- Spreads the push of two clamp screws over a stack of glass gel moulds. It is lifted out by hand for every casting.
- Datum: middle of the pocket's floor; x sideways, z up, in mm.
- Side walls: inner faces at x ±83, 150 high.
- Moulds: glass 160 wide and up to 160 high, each in a pouch of 0.1 polyethylene film that must not be cut. Inside, spacers run up both sides from x ±62 to ±80.
- Screws: flat tips 6 across, at x ±66, z 75, up to 350 N each.
- Depth: the pocket is 46.5 deep and the thickest stack 26.8.
- The liquid must be visible through it.
- Stands wet with gel solution; rinsed warm with detergent.
- 300 needed each year.

Students handle this plate at every casting, so grip and a free fit matter as much as strength. It is 162 mm wide, which leaves 2 mm a side so that it doesn't wedge between the walls. Its lower corners have 5 mm radii to lead it in.

At 172 mm high it stands 22 mm above the walls and 12 mm above the tallest glass, so fingers can pinch it without touching the glass.

Clear acrylic lets the liquid be seen. The screw tips press over the spacers, so the plate mostly carries thrust straight through and 8 mm sheet is enough. It weighs 223 cm³ × 1.19 g/cm³ = 265 g. With the thickest stack in place, 11.7 mm of pocket depth is still free for loading.

It is routed from sheet. All edges are then broken by 0.5 mm and polished, since a sharp one could cut the film. The upper corners have 1.5 mm radii.

CAD program (FreeCAD, mm):

```python
"""Pressure plate, drawn lying flat.

The origin is the middle of one face; x runs sideways, y up the plate and z through its thickness.
With the plate standing on the pocket's floor, the brief's z is y + 86.
"""

import FreeCAD as App
import Part
from FreeCAD import Vector

EDGE = 0.5  # broken edges
PLATE_W, PLATE_H, PLATE_T = 162, 172, 8  # 2 of play a side, so that it doesn't wedge on its way in
PLATE_R = 1.5
PLATE_FOOT_R = 5  # leads the plate in between the side walls


def rims(piece):
    """The edges round a piece's upper face and round its lower face."""
    box = piece.BoundBox
    upper = [e for e in piece.Edges if abs(e.CenterOfMass.z - box.ZMax) < 0.01]
    lower = [e for e in piece.Edges if abs(e.CenterOfMass.z - box.ZMin) < 0.01]
    return upper, lower


def corners(piece, side):
    """The upright edges on the side of a piece towards -y (-1) or +y (1)."""
    return [
        e for e in piece.Edges
        if abs(e.CenterOfMass.z - PLATE_T / 2) < 0.01 and e.CenterOfMass.y * side > 0
    ]


plate = Part.makeBox(PLATE_W, PLATE_H, PLATE_T, Vector(-PLATE_W / 2, -PLATE_H / 2, 0))
plate = plate.makeFillet(PLATE_FOOT_R, corners(plate, -1))
plate = plate.makeFillet(PLATE_R, corners(plate, 1))
upper, lower = rims(plate)
plate = plate.makeChamfer(EDGE, upper + lower)

result = plate
Part.show(result)
```
